In a small turbomolecular pump, still vanes stand between the rows of spinning blades and pass gas downward. The rotor is one piece, so each ring of vanes comes in two halves, slid in from opposite sides. Design the half; one shape serves three levels.
- Datum: top of the blade row below. The next row starts 4.6 mm higher.
- Rotor: hub 84 mm, tips 126 mm, 60,000 rpm, clockwise from above. Blades slope 18 to 29° from horizontal, upper edge leading.
- In a knock the rotor moves 0.15 mm sideways, and its tips 0.3 mm endwise.
- Spacer rings clamp the rim between 128 and 133 mm diameter, its underside at 0.8 mm. A skirt of 133.1 mm bore surrounds it.
- High vacuum, baked at 80 °C.
- 12,000 a year; any tooling must pay back within two years.

Each half has 23 vanes, which makes 276,000 vanes a year. That is too many to mill, so a progressive die cuts and bends them from 0.61 mm strip. 5052-H32 takes the bend radius, which equals the thickness. Payback is not yet costed.

Every vane is bent up 22° out of its own window, joined along one side. It leans the opposite way to the blades, at an angle within their range. Seen from above, its tip covers 6.1 mm of the 7.0 mm window, so little gas can fly straight back up.

The vanes reach 2.9 mm above the underside. That leaves 0.8 mm to the blades below and nearly 0.9 mm to those above, where a knock uses 0.3 mm. The 85.4 mm eye clears the hub by 0.7 mm.

The windows end inside the 128 mm circle, so the clamped rim is plain. Each half stops 0.1 mm short of the middle, so the pair cannot jam.

CAD program (CadQuery, mm):

```python
"""Low stator half. Here z = 0 is the rim's underside, 0.8 mm above the top of the blade row below."""

from math import cos, radians, tan
import cadquery as cq

SLIP = 0.1
SHEET, VANE_BEND_R, VANE_SLOT, SPOKE, VANE_TIP_R, INNER_RIM = 0.61, 0.61, 0.6, 1.2, 62.5, 2.5
LOW_STATOR = (85.4, 48, 22)
NEST_D = 133


def vane_layout(eye, pitches):
    """The angles of the bend lines, and the flat corners of a window and of its vane, with the bend line on x."""
    pitch, root = radians(360 / pitches), eye / 2 + INNER_RIM

    def corners(inset):
        ends = root + inset, VANE_TIP_R + VANE_SLOT - inset
        return [(x, 0) for x in ends] + [(x, x * tan(pitch) - (SPOKE + inset) / cos(pitch)) for x in ends[::-1]]

    return [(k + 0.5) * 360 / pitches - 90 for k in range(pitches // 2 - 1)], corners(0), corners(VANE_SLOT)


def bend_allowance(angle):
    return radians(angle) * (VANE_BEND_R + 0.38 * SHEET)


def make_stator_half(eye, pitches, angle):
    lines, window, flat = vane_layout(eye, pitches)
    bend_z, allowance = SHEET + VANE_BEND_R, bend_allowance(angle)
    blade = (
        cq.Workplane("XY")
        .polyline([(x, max(y - allowance, 0)) for x, y in flat])
        .close()
        .extrude(SHEET)
        .rotate((0, 0, bend_z), (1, 0, bend_z), angle)
    )
    vane = (
        cq.Workplane("XZ")
        .moveTo(*flat[0])
        .rect(flat[1][0] - flat[0][0], SHEET, centered=False)
        .revolve(angle, (0, bend_z), (1, bend_z))
        .union(blade)
    )
    opening = cq.Workplane("XY").polyline(window).close().extrude(SHEET)

    half = (
        cq.Workplane("XY")
        .circle(NEST_D / 2)
        .circle(eye / 2)
        .extrude(SHEET)
        .intersect(
            cq.Workplane("XY", origin=(SLIP, 0, -SHEET))
            .box(NEST_D, 2 * NEST_D, 3 * SHEET, centered=(False, True, False))
        )
    )
    for a in lines:
        half = half.cut(opening.rotate((0, 0, 0), (0, 0, 1), a))
    for a in lines:
        half = half.union(vane.rotate((0, 0, 0), (0, 0, 1), a))
    return half


result = make_stator_half(*LOW_STATOR)
```
